Four graphite vanes, 13.5 mm high and 2.95 mm thick, sweep the chamber of an oil-free vacuum pump; this part carries them at 2,800 rpm, clockwise seen from the front, where the shaft ends, while each slides 6 mm in and out per turn, thrown outward by centrifugal force alone. The grey iron chamber is 30 mm long with a 50 mm bore, centred 3 mm off the shaft axis, and the clearances are 0.03 mm at the nearest point of the bore, 0.03 mm at the back and 0.04 mm at the front. Measured from the shim it is clamped against, the 9.99 mm shaft end is 24.97 mm long, with an M4 thread in its end for a screw head 2.2 mm high on a 12 × 1.6 mm washer, and a 3 × 3 × 16 mm key centred at 10 mm; the torque reaches 0.41 N·m in dry air, and 3,000 are needed a year.

The clearances set the outside: 50 − 2 × 3.03 = 43.94 mm across and 29.93 mm long. Ductile iron grows like the grey iron round it, so the gaps hold when warm, and it is tough where the slots leave thin webs. The rotor is turned, broached, slit and ground.

The 3 mm slots reach in to 8 mm radius, 0.5 mm below a vane that is fully in. Fully out, 7.5 mm of the vane is still held. The slots run out at both ends so that a grinding wheel can pass. A drilled groove in the leading flank of each lets gas in and out under the vane, which trapped gas would hold back.

The keyway lies midway between two slots and keeps 3 mm of iron from them. 

A recess 4.5 mm deep sinks washer and screw head. Its floor lies 0.46 mm beyond the shaft's end, so the screw clamps the rotor and not the shaft.

The model, in CadQuery:

```python
"""Pump rotor.

z = 0 is the middle of its length. The +z end bears on the shim, and the -z end faces the front cover of the chamber.
It turns from +x toward +y.
"""

import cadquery as cq

SHAFT_HOLE = 12.5
HEAD_L = 30
BORE, OFFSET, TOP_GAP = 50, 3, 0.03
REAR_GAP, FRONT_GAP = 0.03, 0.04  # the rotor grows toward the cover as it warms
ROTOR_D, ROTOR_L = BORE - 2 * (OFFSET + TOP_GAP), HEAD_L - REAR_GAP - FRONT_GAP
VANE_ANGLES, VANE_SLOT, VANE_ROOT, VENT_D, VENT_L = (0, 90, 180, 270), 3, 8, 2.5, 13.5
ROTOR_SINK = 4.5
END_D = 10
KEY_W = 3
KEYWAY_R = 6.4
KEY_ANGLE = 45


def drilled(d, depth, origin):
    """A blind hole from the origin toward -x, with the point of the drill."""
    return (
        cq.Workplane("XY", origin=origin)
        .polyline([(1, 0), (1, -d / 2), (-depth, -d / 2), (-depth - 0.3 * d, 0)])
        .close()
        .revolve(360, (0, 0, 0), (1, 0, 0))
    )


vent = drilled(VENT_D, VENT_L, (ROTOR_D / 2, VANE_SLOT / 2, 0))

part = cq.Workplane("XY").circle(ROTOR_D / 2).circle(END_D / 2).extrude(ROTOR_L / 2, both=True)

# sinks the screw that clamps it against shim and shoulder
sink = cq.Workplane("XY", origin=(0, 0, -ROTOR_L / 2)).circle(SHAFT_HOLE / 2).extrude(ROTOR_SINK)
part = part.cut(sink)

slots = (
    cq.Workplane("XY")
    .polarArray(VANE_ROOT + ROTOR_D / 4, 0, 360, len(VANE_ANGLES))
    .rect(ROTOR_D / 2, VANE_SLOT)
    .extrude(ROTOR_L, both=True)
)
part = part.cut(slots)

# DIN 6885 keyway
keyway = (
    cq.Workplane("XY")
    .center(KEYWAY_R / 2, 0)
    .rect(KEYWAY_R, KEY_W)
    .extrude(ROTOR_L, both=True)
    .rotate((0, 0, 0), (0, 0, 1), KEY_ANGLE)
)
part = part.cut(keyway)

for angle in VANE_ANGLES:
    part = part.cut(vent.rotate((0, 0, 0), (0, 0, 1), angle))

result = part
```
